This panel closes the front of a rover's electronics bay and carries what must be reached from outside. One is needed a year. Positions are sideways from the middle, then up from the lower edge.

- Opening: 500 mm wide between the side panels, 200 mm high. Frame members behind it take M3 screws at ±195, at heights 10 and 190.
- Two bracket feet, 76 wide and 20 high, bolt straight to the frame at the middle of the top and bottom edges.
- Two 60 mm fans blow in at ±90, height 100. Each is held by two M4 screws, at (−25, −25) and (+25, +25) from its centre. A filter lies outside.
- Battery switch at +170, height 105: 24 mm neck, M4 screws 22 above and below.
- M12 charging socket at −170, height 105.
- Flying stones, dust, sun. Live 48 V terminals stand behind it.

Stones and live terminals point to a tough insulator, so the wall is 1.5 mm polycarbonate. Every feature is a cut-out in a flat sheet, and a router makes them all in one clamping with a 3 mm cutter. A laser would char polycarbonate.

The sheet is 499.5 × 200 mm, which leaves 0.25 mm at each side panel. Notches 78 mm wide and 21 mm deep clear the bracket feet by 1 mm, so these clamp on metal and not on plastic.

Each fan breathes through seven slots, 4.5 mm wide at 8 mm pitch. They fill a circle of 56 mm and open about 1,370 mm², or 56 % of it. The 3.5 mm bars between them back the filter. One large hole would pass more air but give the filter less support.

The switch has a 25 mm hole round its 24 mm neck, and the socket a 12.2 mm hole. Screw holes are 3.4 mm for M3 and 4.5 mm for M4.

The part in build123d (millimetres):

```python
"""Front wall, flat on z = 0. x is sideways from the middle; the lower edge lies at y = 280, so heights above it are y - 280."""

import math
from build123d import *

PIVOT_Z = 380
RAIL = 20
BODY_Y = 250
BELLY_Z, TOP_Z = 280, 480
LOW_Z, HIGH_Z = BELLY_Z + RAIL / 2, TOP_Z - RAIL / 2
WALL, SEAM = 1.5, 0.5
FRONT_SCREWS = [(y, z) for y in (-195, 195) for z in (LOW_Z, HIGH_Z)]
SOCKET_HOLE = 12.2
PLATE_H = TOP_Z - BELLY_Z
BRACKET_FOOT = 76
FAN_PITCH = 50
FAN_Y = 90
FAN_Z = 380
ISOLATOR_Y, ISOLATOR_Z, ISOLATOR_SCREW = 170, 385, 22
CHARGE_Y = -170
CLEAR = {2.5: 2.9, 3: 3.4, 4: 4.5, 5: 5.5, 6: 6.6, 8: 9}
Z = Vector(0, 0, 1)
UP = (Align.CENTER, Align.CENTER, Align.MIN)
CUT = Mode.SUBTRACT


def facing(at, z=Z, x=None):
    """The place at a point whose z axis, and x axis if given, point those ways."""
    return Location(Plane(origin=at, x_dir=x, z_dir=z))


def level(spots, z):
    return [(x, y, z) for x, y in spots]


def boss(d, length, spots, along=Z, mode=Mode.ADD):
    with Locations(*[facing(p, along) for p in spots]):
        Cylinder(d / 2, length, align=UP, mode=mode)


def hole(d, depth, spots, along=-Z):
    boss(d, depth, spots, along, CUT)


def fan_screws():
    return [(y + way * FAN_PITCH / 2, FAN_Z + way * FAN_PITCH / 2) for y in (-FAN_Y, FAN_Y) for way in (-1, 1)]


with BuildPart() as part:
    with BuildSketch():
        with Locations((0, PIVOT_Z)):
            RectangleRounded(2 * BODY_Y - SEAM, PLATE_H, 1.5)
        with Locations((0, BELLY_Z), (0, TOP_Z)):
            RectangleRounded(BRACKET_FOOT + 2, 2 * RAIL + 2, 1.5, mode=CUT)
        for step in range(-3, 4):
            with Locations((-FAN_Y, FAN_Z + 8 * step), (FAN_Y, FAN_Z + 8 * step)):
                SlotOverall(2 * round(math.sqrt(28 ** 2 - (8 * step) ** 2)), 4.5, mode=CUT)
    extrude(amount=WALL)
    hole(CLEAR[3], WALL, level(FRONT_SCREWS, WALL))
    hole(CLEAR[4], WALL, level(fan_screws() + [(ISOLATOR_Y, ISOLATOR_Z + way * ISOLATOR_SCREW) for way in (-1, 1)], WALL))
    hole(25, WALL, [(ISOLATOR_Y, ISOLATOR_Z, WALL)])
    hole(SOCKET_HOLE, WALL, [(CHARGE_Y, ISOLATOR_Z, WALL)])

result = part.part
```
